A small gearmotor turns a pinion whose shaft runs in its own bearings. This part joins the motor to the bearing carrier and keeps the two in line. Datum: the motor's front face, on its axis.
1. Motor: 22 mm across, pilot 10 mm wide and 1.5 high, four M2 threads on a 16 mm circle, 6 mm shaft 17 long.
2. Carrier: 22.2 mm across, with a 14 mm bore open toward the motor, free for its last 1.8 mm. Four long M2 screws come through it on an 18 mm circle, turned 45 degrees from the motor's, and stand out 5 mm toward the motor.
3. The pinion's shaft, 10 mm across, begins 7.2 mm ahead of the motor and needs at least 9 mm of the motor's shaft.
4. Everything slides into a tube of 22.5 mm bore.
5. Torque peaks at 3 N m, either way. Dry.
6. 60 a year.

Two sets of M2 screws have to share a disc 22.2 mm across, so each set gets its own level. The motor's screws go in from the front and clamp 3 mm of metal; their heads sink into counterbores and end 0.5 mm under the face. That makes the disc 5.5 mm thick, and the carrier's long screws find threads through all of it.

At 3 N m each carrier screw sees 3 / (4 x 0.009) = 83 N. Only about 1 mm of wall stays outside the holes, which is why I choose 42CrMo4 over aluminium.

A 10.03 mm bore fits the motor's pilot, and a 13.97 mm spigot, 1.5 mm high, fits the carrier. Both are turned on the bar in one clamping, so they share an axis. The counterbores nick the spigot in four places, and the rest still centres it. It ends 7.0 mm ahead of the motor, just short of the turning shaft.

The part in CadQuery (millimetres):

```python
"""Roll motor flange.

The origin is not the motor: its front face lies at y = -198.5, its axis runs along y
through x = 42.6, z = 6.0, and its shaft points toward -y.
"""

import math
import cadquery as cq

BOND = 0.03  # play, on the diameter, of the pilot's bore and of the spigot
NEEDLE_BEARING = (10, 14, 10)
ROLL_TEETH = (17, 69)
ROLL_MOTOR_ANGLE = 8
ROLL_FLANGE = -204
ROLL_MOTOR_FACE = -198.5
ROLL_MOTOR = tuple(sum(ROLL_TEETH) / 2 * f(math.radians(ROLL_MOTOR_ANGLE)) for f in (math.cos, math.sin))
PILOT = 10
MOTOR_CIRCLE = 16
DRIVE_CIRCLE = 18
M = 2
CLEARANCE = 2.4
COUNTERBORE = 4.2
GRIP = 3
SPIGOT = 1.5

flange = (
    cq.Workplane("XZ", origin=(ROLL_MOTOR[0], ROLL_FLANGE, ROLL_MOTOR[1]))
    .circle(22.2 / 2)
    .extrude(ROLL_FLANGE - ROLL_MOTOR_FACE)
)
spigot = (
    cq.Workplane("XZ", origin=(ROLL_MOTOR[0], ROLL_FLANGE, ROLL_MOTOR[1]))
    .circle((NEEDLE_BEARING[1] - BOND) / 2)
    .extrude(SPIGOT)
)
flange = flange.union(spigot).faces("<Y or >Y").edges().chamfer(0.3)

flange = (
    flange.faces("<Y")
    .workplane(origin=(ROLL_MOTOR[0], ROLL_FLANGE - SPIGOT, ROLL_MOTOR[1]))
    .hole(PILOT + BOND)
    # The clearance holes of the motor's screws, counterbored
    .polarArray(MOTOR_CIRCLE / 2, 0, 360, 4)
    .cboreHole(CLEARANCE, COUNTERBORE, ROLL_MOTOR_FACE - GRIP - (ROLL_FLANGE - SPIGOT))
    # The tapped holes of the drive's screws, through the flange
    .polarArray(DRIVE_CIRCLE / 2, 45, 360, 4)
    .hole(M)
)

result = flange
```
